Loose signal leads run close behind a servo motor's encoder, and this cover must keep them off its board and off a nut that turns at 7,000 rpm. From the foot of the encoder's hub, z rearward, the case is 31.75 mm across and ends at z 16.5, with a groove 0.35 mm deep round it at z 14.3; board parts rise to z 19.2, a 4 × 9 mm socket at radius 10.3 and 135° rises to z 21.2 and must stay open, the nut is 11.5 mm across its corners, and the shaft ends at z 30. The motor's lid lies at z 32.8, fitting or removing the cover may put no more than 20 N on the encoder's small bearings, and 5,000 are needed a year.

A full snap ring would be too stiff for 20 N, so the catch sits on three tabs, 8 mm wide, freed by 1 mm slits that run on into the deck. Each bead has to spring out 0.3 mm to pass the case. As a beam 1 mm thick and 5.8 mm long in moist PA6 (1.5 GPa), a tab needs 3 × 1,500 × 0.67 × 0.3 / 5.8³ = 4.6 N. With slope and friction that is about 11 N to fit all three and 19 N to free them, as the bead's back is steeper. The slit deck gives too, which lowers both; to be tested, since dry PA6 is stiffer.

PA6 is tough enough to bend like this each time, and the same spring lets the beads strip off the mould's core.

Walls are 1 mm. The deck's underside at z 19.6 clears the board parts, and a dome of 6.8 mm inside radius covers the nut with about 0.9 mm round its corners. Its ceiling is at z 31 and its top at z 32, between shaft and lid. A window gives the socket 0.2 mm all round.

CAD program (CadQuery, mm):

```python
"""Encoder cap. Three tabs snap into the groove of the encoder's case. It shuts the leads out from nut, hub and board."""

import math
import cadquery as cq

SIDE = 55
HALF = SIDE / 2
MOULD_DRAFT = 1
SOCKET_WALL = 0.7
ENCODER_D = 31.75
CASE_TO = 16.5
ENCODER_PLUG = (2.6, 7.6, 4)
SOCKET_U = 10.3
SOCKET_ANGLE = 135
CAP_FROM, CAP_DECK, CAP_CEILING, CAP_WALL, DOME_R, CAP_PLAY = 13, 19.6, 31, 1, 6.8, 0.05
BEAD_AT, BEAD_W, BEAD_H = 13.6, 1.4, 0.35
CAP_TABS, TAB_TURN, TAB_W, SLIT_W, SLIT_FROM = 3, 90, 8, 1, 14.5  # the bead sits on sprung tabs, clear of the leads; their slits run on into the deck
WINDOW_PLAY = 0.4


def slope(angle):
    return math.tan(math.radians(angle))


def outline(points):
    """A closed outline; a third number rounds that corner."""
    corners = [p[:2] for p in points]
    sketch = cq.Sketch().polygon(corners + corners[:1])
    for p in points:
        if len(p) > 2:
            corner = cq.selectors.NearestToPointSelector((p[0], p[1], 0))
            sketch = sketch.vertices(corner).fillet(p[2]).reset()
    return sketch


def cap_section():
    """(r, z) up the cap's inside and down its outside."""
    r, lean = ENCODER_D / 2 + CAP_PLAY, slope(MOULD_DRAFT)
    skirt, dome = r + lean * (CASE_TO - CAP_FROM), DOME_R - lean * (CAP_CEILING - CAP_DECK)
    deck = r - lean * (CAP_DECK - CASE_TO)
    inside = [(skirt, CAP_FROM), (deck, CAP_DECK, 0.5), (DOME_R, CAP_DECK, 1.3), (dome, CAP_CEILING, 0.5), (0, CAP_CEILING)]
    outside = [(0, CAP_CEILING + CAP_WALL), (dome + CAP_WALL, CAP_CEILING + CAP_WALL, 1.5), (DOME_R + CAP_WALL, CAP_DECK + CAP_WALL, 0.3),
               (deck + CAP_WALL, CAP_DECK + CAP_WALL, 1.5), (skirt + CAP_WALL, CAP_FROM)]
    return inside, outside


def tab_bead():
    """The catch of the tab at +X, with its lead-in toward the rim."""
    skirt, r = cap_section()[0][0][0], ENCODER_D / 2 + CAP_PLAY
    back = r + CAP_WALL / 2
    ring = (
        cq.Workplane("XZ")
        .polyline([(back, CAP_FROM), (skirt, CAP_FROM), (r - BEAD_H, BEAD_AT + BEAD_W / 3), (r - BEAD_H, BEAD_AT + 2 * BEAD_W / 3),
                   (r, BEAD_AT + BEAD_W), (back, BEAD_AT + BEAD_W)])
        .close()
        .revolve(360, (0, 0, 0), (0, 1, 0))
    )
    return ring.intersect(cq.Workplane("XY").box(HALF, TAB_W, 2 * CAP_DECK, centered=(False, True, True)))


def tab_slits():
    """They free the tab at +X from the skirt."""
    return (
        cq.Workplane("XY", origin=(0, 0, CAP_FROM))
        .pushPoints([(SLIT_FROM + HALF / 2, way * (TAB_W + SLIT_W) / 2) for way in (1, -1)])
        .slot2D(HALF, SLIT_W)
        .extrude(CAP_DECK + CAP_WALL - CAP_FROM)
    )


def cap_window():
    """The encoder's socket stands in it."""
    return (
        cq.Workplane("XY", origin=(SOCKET_U, 0, CAP_DECK - 1))
        .rect(*[side + 2 * SOCKET_WALL + WINDOW_PLAY for side in ENCODER_PLUG[:2]])
        .extrude(CAP_WALL + 1)
        .edges("|Z")
        .fillet(0.4)
        .rotate((0, 0, 0), (0, 0, 1), SOCKET_ANGLE)
    )


inside, outside = cap_section()
cap = cq.Workplane("XZ").placeSketch(outline(inside + outside)).revolve(360, (0, 0, 0), (0, 1, 0))
for i in range(CAP_TABS):
    turn = TAB_TURN + i * 360 / CAP_TABS
    cap = cap.union(tab_bead().rotate((0, 0, 0), (0, 0, 1), turn))
    cap = cap.cut(tab_slits().rotate((0, 0, 0), (0, 0, 1), turn))

result = cap.cut(cap_window())
```
